Five steering levers on each machine need a hub that joins the lever to its vertical shaft. Zero is the upper face of the bush below; one of the five has no bush below it.

The shaft is 30 mm, 29.9 mm on one of the five, with a reamed 11 mm cross hole at 23.5. The lever is an 8 mm steel plate whose underside lies at 39.5. On four of them, a skirt on the bush rises to 8 mm, and its O-ring seals on a 42 mm surface at 4.5.

Keep 1.5 mm of end play above the bush. When the machine is lifted, the hub carries the wheel leg, about 35 kg. The worst torque is 320 N m, when steering stalls. Rain falls on it.

That makes 50 a year.

I make the hub a plain turned ring: 42 mm outside, so that its own surface serves the O-ring, and 30.1 mm inside. It is 38 mm long, which fills the space up to the lever and leaves the 1.5 mm play.

The lever is welded on top, so the material is S235. Both ends have 1 mm chamfers. The lower one leads the hub into the seal, and the upper one gives the weld a start.

One 11 mm cross hole, 22 mm above the lower face, takes a fitted bolt that carries both torque and the leg's weight. It is reamed, because a loose bolt would show as play at the wheel. At that height the bolt's head clears the skirt by about 6 mm.

The wall is just under 6 mm, and on the nut's side the bolt's plain shank fills 4.4 mm of it. At 320 N m each side of the hole takes about 8.9 kN, there on 11 × 4.4 mm, or 184 MPa, which S235 bears.

The model, in OpenSCAD:

```openscad
// Lever hub. Its lower face lies on z = 0, which is 1.5 mm above the brief's zero.

$fn = 96;

LEVER_HUB_D = 42;
LEVER_HUB_L = 38;
LEVER_BORE = 30.1;
CROSS_BOLT = 22;
CROSS_HOLE = 11;  // for a fitted bolt DIN 609 M10

module cross_hole(d, centre, reach = 40) {
    translate(centre)
        rotate([90, 0, 0])
            cylinder(d = d, h = 2 * reach, center = true);
}

module ring(d, bore, length, edge = 0.3) {
    rotate_extrude()
        polygon([
            [bore / 2 + edge, 0],
            [d / 2 - edge, 0],
            [d / 2, edge],
            [d / 2, length - edge],
            [d / 2 - edge, length],
            [bore / 2 + edge, length],
            [bore / 2, length - edge],
            [bore / 2, edge]
        ]);
}

difference() {
    ring(LEVER_HUB_D, LEVER_BORE, LEVER_HUB_L, 1);
    cross_hole(CROSS_HOLE, [0, 0, CROSS_BOLT]);
}
```
